Two long beams carrying pipetting units are joined at both ends into one rigid arm, 120 ends a year; heights here count from the underside of the units' housings, the cassettes, widths from the arm's middle. Each beam's end has two 4 mm dowels at ±96.5 mm and two M5 threads at ±105.5, at heights 10 and 76, and its flat cables leave over height 97, where a clamp needs M3 threads at ±95 and ±109. The rear end hangs from a carriage at height 120 by M5 screws at ±45 and 5 mm dowels at ±25, the front end from a leaf on its outer face by M5 screws at ±28, heights -4 and 14; rubber stops sit inside at ±45, height 22, one on M4 and one on M8 (at both ends the right-hand one, seen from inside the arm), and circuit boards outside on M3 at ±55, heights -6 and 106. A jam can put 500 N through one end.

Both ends can be one part if it carries every hole, so I drill it for carriage and leaf alike: one jig and one spare.

Strength doesn't set the thickness. The front end is the weaker: 250 N from each beam, 77 mm outside the leaf's screws, bends the 44 mm of plate under the window to about 6 MPa. The edge holes set it: a 5 mm dowel in the top edge of a 12 mm plate still has 3.5 mm of metal on each side. The M8 stop also gets 9.5 mm of thread.

The plate is 224 mm wide up to height 97. There it steps in to 172 mm, so the flat cables run out over the shoulders and are clamped on them. A window 68 x 72 mm in the middle takes out 0.16 kg that the drive would have to accelerate.

I mill it from ground 6061 plate, which is already flat where the beams butt against it. The dowel holes are reamed in one jig, because they decide whether the beams are parallel.

The part in OpenSCAD (millimetres):

```openscad
// End plate. Its inner face is y = 0; z counts from the underside of the cassettes. It is drilled to serve at either end.

$fn = 96;
eps = 0.01;

BOTH = [-1, 1];
PITCH = [[3, 0.5], [5, 0.8]];
CLEAR_5 = 5.5;
HUB_SIZE = [120, 30];
BOARD_INSET = 4;
RAIL_Z = 1560;
BLOCK_H = 30;
DOWEL_D = 4;
ARM_HALF = 112;
END_PLATE_T = 12;
END_PLATE_LOW = -14;
SADDLE_T = 10;
SADDLE_Z = RAIL_Z - BLOCK_H - SADDLE_T;
SADDLE_SCREW_X = 45;
DOWEL_X = 25;
HANGER_SCREWS = [56, 18];
HANGER_SCREW_Z = 5;
HUB_AT = [55, 50];
BUFFER_POST_THREAD = 8;
SIDE_BEAM_Z = [3, 97];
SIDE_END_Z = [10, 76];
SIDE_SCREW_X = 105.5;
SIDE_DOWEL_X = 96.5;
RIBBON_X = 102;
RIBBON_SCREW = 7;
CASSETTE_Z = 1400;
TIGHT = 0.02;
Y_BUFFER_AT = [45, 22];

high = SADDLE_Z - CASSETTE_Z;
shoulder = SIDE_BEAM_Z[1];
middle = -END_PLATE_T / 2;

// Directions of drilling, as rotations of the z axis.
DOWN = [180, 0, 0];
FRONT = [90, 0, 0];
BACK = [-90, 0, 0];

// Points of a quarter arc, from one angle to the other.
function arc(centre, r, from, to, n = 24) =
    [for (i = [0:n]) let (a = from + (to - from) * i / n) centre + r * [cos(a), sin(a)]];

// A hole from the origin along +z, open at its start.
module hole(d, depth) {
    translate([0, 0, -eps])
        cylinder(d = d, h = depth + eps);
}

// A hole through the thickness of the plate, at (x, z).
module through(x, z, d) {
    translate([x, 0, z])
        rotate(FRONT)
            hole(d, END_PLATE_T + eps);
}

// Thread to that depth, and its core hole two and a half pitches further.
module tapped(d, depth) {
    pitch = lookup(d, PITCH);
    hole(d - pitch, depth + 2.5 * pitch);
    hole(d, depth);
}

module outline() {
    right = concat(
        arc([ARM_HALF - 6, END_PLATE_LOW + 6], 6, -90, 0),
        [[ARM_HALF, shoulder]],
        arc([86 + 4.5, shoulder + 4.5], 4.5, 270, 180),
        arc([86 - 2, high - 2], 2, 0, 90)
    );
    left = [for (i = [len(right) - 1:-1:0]) [-right[i][0], right[i][1]]];
    polygon(concat(right, left));
}

module oblong(x, y, radius) {
    translate([x[0] + radius, y[0] + radius])
        offset(r = radius)
            square([x[1] - x[0] - 2 * radius, y[1] - y[0] - 2 * radius]);
}

difference() {
    rotate([90, 0, 0])
        linear_extrude(END_PLATE_T)
            difference() {
                outline();
                oblong([-34, 34], [30, 102], 10);
            }

    // Side screws and dowels
    for (s = BOTH, z = SIDE_END_Z) {
        through(s * SIDE_SCREW_X, z, CLEAR_5);
        through(s * SIDE_DOWEL_X, z, DOWEL_D + 0.03);
    }

    // Buffer threads
    through(-Y_BUFFER_AT[0], Y_BUFFER_AT[1], BUFFER_POST_THREAD);
    through(Y_BUFFER_AT[0], Y_BUFFER_AT[1], 4);

    // Hanger threads
    for (s = BOTH, t = BOTH)
        through(s * HANGER_SCREWS[0] / 2, HANGER_SCREW_Z + t * HANGER_SCREWS[1] / 2, 5);

    // Hub screws
    for (s = BOTH, t = BOTH)
        translate([s * HUB_AT[0], -END_PLATE_T, HUB_AT[1] + t * (HUB_SIZE[0] / 2 - BOARD_INSET)])
            rotate(BACK)
                tapped(3, 7);

    // Ribbon screws
    for (s = BOTH, t = BOTH)
        translate([s * RIBBON_X + t * RIBBON_SCREW, middle, shoulder])
            rotate(DOWN)
                tapped(3, 6.5);

    // Saddle screws and dowels
    for (s = BOTH) {
        translate([s * SADDLE_SCREW_X, middle, high])
            rotate(DOWN)
                tapped(5, 12);
        translate([s * DOWEL_X, middle, high])
            rotate(DOWN)
                hole(5 - TIGHT, 10);
    }
}
```
